The drive sprocket of a robot's rubber track has ten cross bars that push the belt's inner lugs. This ring is its removable outboard side: with it off, an endless belt can be put on. 80 a year, in mud and grit.

Datum: the sprocket's axis and the outer end faces of the bars.
- The bars are 12 mm across on a 158 mm circle. Every second one ends in a peg 8 mm across and 7 mm long, with an M4 thread in it.
- The belt is 10 mm thick and lies on a 172 mm diameter. Its outer edge is 28 mm outboard of the datum, and it must not walk off.
- The peak belt pull is 1,210 N; the ring carries about half.
- It must come off with a hand tool, from outside.

Ring and bars have to act as one drum, yet part with a hex key. The five pegs carry the side load and M4 screws only clamp. Each peg sits in an 8.1 mm counterbore, 7.5 mm deep, so the bar's shoulder seats before the peg bottoms. Half the peak pull, 605 N, shears even a single 8 mm peg, less its M4 hole, at 16 MPa.

The ring is turned from 6061-T6. A 12 mm web holds the pegs and leaves 4.5 mm under the screw heads. From it a 3 mm wall runs outward at 172 mm diameter and supports the belt's outer part. At the end a 182 mm rim, 4 mm wide, stands 1 mm clear of the belt's edge and covers half its thickness, so the belt cannot walk off.

The wall is bored to 166 mm, which just passes the screw heads. The web is open to 135 mm.

CAD program (CadQuery, mm):

```python
"""Sprocket ring. z runs outboard along the sprocket's axis from the inner face of the hull's side; the bars' outer end faces are at z = 116."""

import cadquery as cq

CLEAR = {3: 3.4, 4: 4.5, 5: 5.5, 6: 6.6, 8: 9, 10: 11}
LEAD_IN = 0.5
TRACK_X = 282
TRACK_W = 90
LUG_WAY = 34
SPROCKET_D = 172
SPROCKET_RIM = 182
BARS = 10
BAR_PCD = 158
PEG_D, PEG_L, RING_T, PEGS = 8, 7, 12, BARS // 2  # every second bar is spigoted into the ring
HULL_X = 195
SIDE_T = 12
INSIDE_X = HULL_X - SIDE_T

BAR_TO = TRACK_X - INSIDE_X + LUG_WAY / 2
DRUM_TO = TRACK_X - INSIDE_X + TRACK_W / 2

ring = (
    cq.Workplane("XZ")
    .polyline(
        [
            (SPROCKET_D / 2, BAR_TO),
            (SPROCKET_D / 2, DRUM_TO + 1),
            (SPROCKET_RIM / 2, DRUM_TO + 1),
            (SPROCKET_RIM / 2, DRUM_TO + 5),
            (166 / 2, DRUM_TO + 5),
            (166 / 2, BAR_TO + RING_T),
            (135 / 2, BAR_TO + RING_T),
            (135 / 2, BAR_TO),
        ]
    )
    .close()
    .revolve(360, (0, 0, 0), (0, 1, 0))
)

# square outside corners get a lead-in
ring = ring.faces("<Z or >Z").edges().chamfer(LEAD_IN)
ring = ring.faces("|Z").faces(">Z[1]").edges(cq.selectors.RadiusNthSelector(0)).chamfer(LEAD_IN)
ring = ring.faces("|Z").faces(">Z[2]").edges(cq.selectors.RadiusNthSelector(-1)).chamfer(LEAD_IN)

ring = (
    ring.faces("<Z")
    .workplane(origin=(0, 0, BAR_TO))
    .polarArray(BAR_PCD / 2, 0, 360, PEGS)
    .cboreHole(CLEAR[4], PEG_D + 0.1, PEG_L + 0.5, depth=RING_T)
)

result = ring
```
